Small aerials and a satellite receiver stand on short masts above a drone's arms, and this part holds a mast upright.

1. It sits on a black anodised aluminium tube of 40 mm outside diameter. Heights count from that tube's axis.
2. The mast is a 12 mm tube, with its foot at 24 mm and its top at 96 mm. It carries up to 50 g.
3. A lead comes down the mast and enters the arm through an 8 mm hole in the tube's top. A rubber sleeve for an 8 mm hole lines it, and reaches up through this part to the mast's foot.
4. The body ends 11 mm inward of the mast's axis; the other way 70 mm of tube is free.
5. It slides on from the tube's end, and must then hold its angle under vibration and rain.

We need 200 a year.

The load is only a few newtons, so holding the angle matters more than strength. A split ring pinched by one M4 bolt does that without another hole in the arm. I sinter it in PA12, which forms ring, mast socket and nut pocket together.

The ring is 21 mm long, which fits beside the body, and 52 mm outside. Its 40.2 mm bore is relieved in the middle, so it grips mainly on two 5 mm bands at its ends, where they best resist rocking.

The bolt stands at one side, 29 mm from the axis, across a 1.5 mm slit. A hexagonal pocket keeps the nut from turning, so one key is enough. It must be a lock nut: PA12 creeps, and as the bolt's tension fades a plain nut would let the bolt shake loose.

Above the ring, a 19 mm boss holds 14 mm of the mast in a 12.2 mm bore. That bore is 0.2 mm loose and nothing pinches it, so the mast must be bonded in with epoxy, or it would tilt, turn and lift out. Below the mast's foot the bore narrows to 8 mm: that makes a ledge for the mast and leads the cable straight into the tube.

CAD program (FreeCAD, mm):

```python
"""Mast clamp."""

import math

import FreeCAD as App
import Part
from FreeCAD import Vector

TUBE_D = 40
SLIP = 0.2
CLEAR = {2: 2.4, 3: 3.4, 4: 4.5, 5: 5.5, 6: 6.6}
MAST_D = 12
MAST_Z = (24, 96)
MAST_CLAMP_D = 52
MAST_CLAMP_TOP = 38
MAST_WAY = 8
X, Y, Z = Vector(1, 0, 0), Vector(0, 1, 0), Vector(0, 0, 1)


def span(half):
    return -half, half


def rod(d, start, way, length):
    """A round boss or hole, from start along way."""
    return Part.makeCylinder(d / 2, length, start, way)


def cross_rod(d, middle, way, half):
    return rod(d, middle - way * half, way, 2 * half)


def block(x, y, z, radius=0):
    """A pad or pocket between the given bounds; its upright corners have the radius."""
    box = Part.makeBox(x[1] - x[0], y[1] - y[0], z[1] - z[0], Vector(x[0], y[0], z[0]))
    if radius:
        box = box.makeFillet(radius, [e for e in box.Edges if e.BoundBox.ZLength > 1])
    return box


def lead_in(d, mouth, way, size=0.6):
    return Part.makeCone(d / 2 + size, d / 2, size, mouth, way)


MAST_PINCH_Y = -29

body = cross_rod(MAST_CLAMP_D, Vector(0, 0, 0), X, 10.5)
body = body.makeChamfer(2, [e for e in body.Edges if isinstance(e.Curve, Part.Circle)])
body = body.cut(cross_rod(MAST_CLAMP_D - 5, Vector(0, 0, 0), X, 5.5))
body = body.fuse(rod(MAST_D + 7, Vector(0, 0, 0), Z, MAST_CLAMP_TOP)).removeSplitter()
body = body.fuse(block(span(6), (MAST_PINCH_Y - 5.5, -18), (-10, 7), 3)).removeSplitter()

trap_r = (7 + SLIP) / 2 / math.cos(math.radians(30))
corners = [
    Vector(
        trap_r * math.cos(math.radians(60 * i)),
        MAST_PINCH_Y + trap_r * math.sin(math.radians(60 * i)),
        -7,
    )
    for i in range(6)
]
trap = Part.Face(Part.makePolygon(corners + corners[:1])).extrude(Z * -15)

for tool in (
    cross_rod(TUBE_D + SLIP, Vector(0, 0, 0), X, 11),
    block(span(11), (MAST_PINCH_Y - 7, 0), span(0.75)),
    cross_rod(CLEAR[4], Y * MAST_PINCH_Y, Z, 8),
    rod(9, Vector(0, MAST_PINCH_Y, 7), Z, 15),
    trap,
    rod(MAST_D + SLIP, Z * MAST_Z[0], Z, 20),
    lead_in(MAST_D + SLIP, Z * MAST_CLAMP_TOP, Z * -1),
    rod(MAST_WAY, Vector(0, 0, 0), Z, MAST_Z[0]),
):
    body = body.cut(tool).removeSplitter()

result = body
Part.show(result)
```
